On each side of the robot's head a light ring glows round a plain white centre. Please design that centre, 60 a year.

Datum is the front of the round lamp board behind it, 1.6 mm thick. The board has two 3.2 mm holes at 12 mm either side of the middle, for 2.9 × 9.5 tapping screws from behind. The light ring stands on the same datum. Its bore is 62.4 mm, with a ledge inside, 58.4 mm across, whose outer face is 8 mm up; its own outer edge is 11.8 mm up.

The screws should clamp board, ring and this part together. No screw may show, and light must reach the ring freely from the board's outer part. Visitors touch it, so it needs a smooth outside.

With screws only from behind, the part must pull itself down on the light ring's ledge. Its rim, 62 mm across, rests there at 8 mm and ends level with the ring at 11.8 mm. That leaves 0.2 mm all round in the bore.

The front is a shallow dome, 13.5 mm high in the middle, about 3 mm thick there. Behind it two 7 mm posts reach down to 0.3 mm above the board. Their 2.3 mm pilot holes are 9.2 mm deep; the screws enter at least 7.6 mm, and the holes end below the dome's face, so nothing shows. The gap makes the screws clamp the ring: posts that met the board just as the rim meets the ledge would leave nothing to pull up, and printed only 0.1 mm long they would leave the ring loose. With 0.3 mm to spare the rim bears first, and the ring is held between disc and board.

The posts stand only 12 mm from the middle, and the rest of the underside is hollow, so they don't shade the outer lamps.

At 60 a year the disc is powder-printed in PA12, then filled and painted gloss white for a smooth touch.

The model, in CadQuery:

```python
"""Ear disc."""

import math

import cadquery as cq

PILOT = 2.3  # for 2.9 tapping screws

EAR_DISC_R = 31
EAR_SCREWS = [(-12, 0), (12, 0)]
POST_GAP = 0.3  # from the board to the posts, so that the rim bears first and clamps the light ring

# The domed top is level at the axis and falls to the rim
drop = 13.5 - 11.8
dome_r = (EAR_DISC_R**2 + drop**2) / (2 * drop)
mid_x = EAR_DISC_R / 2
mid_z = 13.5 - dome_r + math.sqrt(dome_r**2 - mid_x**2)

disc = (
    cq.Workplane("XZ")
    .moveTo(0, 13.5)
    .lineTo(0, 10.5)
    .lineTo(EAR_DISC_R - 5, 9.5)
    .lineTo(EAR_DISC_R - 5, 8)
    .lineTo(EAR_DISC_R, 8)
    .lineTo(EAR_DISC_R, 11.8)
    .threePointArc((mid_x, mid_z), (0, 13.5))
    .close()
    .revolve(360, (0, 0, 0), (0, 1, 0))
)
posts = (
    cq.Workplane("XY")
    .workplane(offset=POST_GAP)
    .pushPoints(EAR_SCREWS)
    .circle(7 / 2)
    .extrude(11 - POST_GAP)
)
pilots = cq.Workplane("XY").pushPoints(EAR_SCREWS).circle(PILOT / 2).extrude(9.5)

result = disc.union(posts).cut(pilots)
```
